Rain-like spray and stone slurry fall on the lifter's control box, which holds a circuit board and a solenoid valve. The lid's top and back are one folded sheet, and it comes off for service. Design the seal under its top.

The seal bears on a flat rim, 12 mm wide, that runs along the front and both sides of the box. The box is 390 mm wide over the rims. From the outer edge of the front rim to the inside of the lid's back wall it is 204.6 mm. The rims' outer edges are bent to a radius of 3 mm, and the lid's inner bend at the back has 1.5. There is no rim along the back, and the side rims end 4 mm short of the lid's back wall. Behind their ends the box's corners are 5 mm lower than the rims. The lid's side skirts, 22 mm deep, are not joined to its back: a notch 3.5 mm square is open at each rear corner.

Screwed down, the lid's underside stands 2 mm above the rims. Both are folded sheet, so expect the gap to vary. One per box, 150 a year.

The gap is 2 mm and uneven, so the seal must be soft and thicker than that. I use closed-cell EPDM sponge, 3 mm thick. It is squeezed by a third, follows the folded sheet, and does not soak up water.

Its shape is a U, 384 mm wide and 200 deep, open at the back, where the lid's own fold closes the box except at its two corners. The band is 8 mm wide. Its outer edge starts 3 mm in from the rims' edges, clear of their bends; 1 mm of flat is left on the inner side. The two legs stop 1.5 mm short of the back wall, where the lid's inner bend starts.

The sponge alone cannot seal the rear corners. The legs' last 2.5 mm hang past the ends of the side rims, and water that enters the lid's 3.5 mm notches could run in beneath them. So I have both notches filled with silicone sealant before the lid is fitted, from the top down to the skirts' lower edge and flush inside, and the sealant left to set. Water then has to climb 13.5 mm behind the skirts to reach the tops of the box's corners: 22, less 1.5 of sheet, the gap of 2 and the corners' 5. The sealant holds to the lid alone, so the lid still comes off.

I cut it in one piece from self-adhesive sheet. Strips would waste less, but would leave a joint at each front corner for water to find. The sponge is stuck to the lid, so it comes away with it and leaves the rims free to be wiped.

The part in build123d (millimetres):

```python
"""Lid gasket. A U of sponge under the lid, before the rims squeeze it.
x = 0 is the box's middle, and the front looks to -y; the inside of the lid's back wall is at y = -155.5. z = 0 is the gasket's underside"""

from math import radians, tan
from build123d import *

ARM_Z = 207
ARM_H = 40
ARM_TOP = ARM_Z + ARM_H / 2
SHEET, SHEET_R = 1.5, 1.5
BOX_W, BOX_H, BOX_REAR, BOX_FRONT, PANEL_ANGLE = 390, 128, -154, -432, 60
BOX_TOP = ARM_TOP + BOX_H
GASKET_W = 8
GASKET_T = 3
GASKET_SQUEEZE = 1
RIM_Z = BOX_TOP - SHEET - GASKET_T + GASKET_SQUEEZE
RIM_Y = BOX_FRONT + (RIM_Z - ARM_TOP) / tan(radians(PANEL_ANGLE))

x, back, front = BOX_W / 2 - SHEET - SHEET_R, BOX_REAR - SHEET - SHEET_R, RIM_Y + SHEET + SHEET_R
with BuildPart() as part:
    with BuildSketch() as outline:
        with Locations((0, back)):
            Rectangle(2 * x, back - front, align=(Align.CENTER, Align.MAX))
            Rectangle(2 * (x - GASKET_W), back - front - GASKET_W, align=(Align.CENTER, Align.MAX), mode=Mode.SUBTRACT)
        fillet(outline.vertices(), 1)
    extrude(amount=GASKET_T)

result = part.part
```
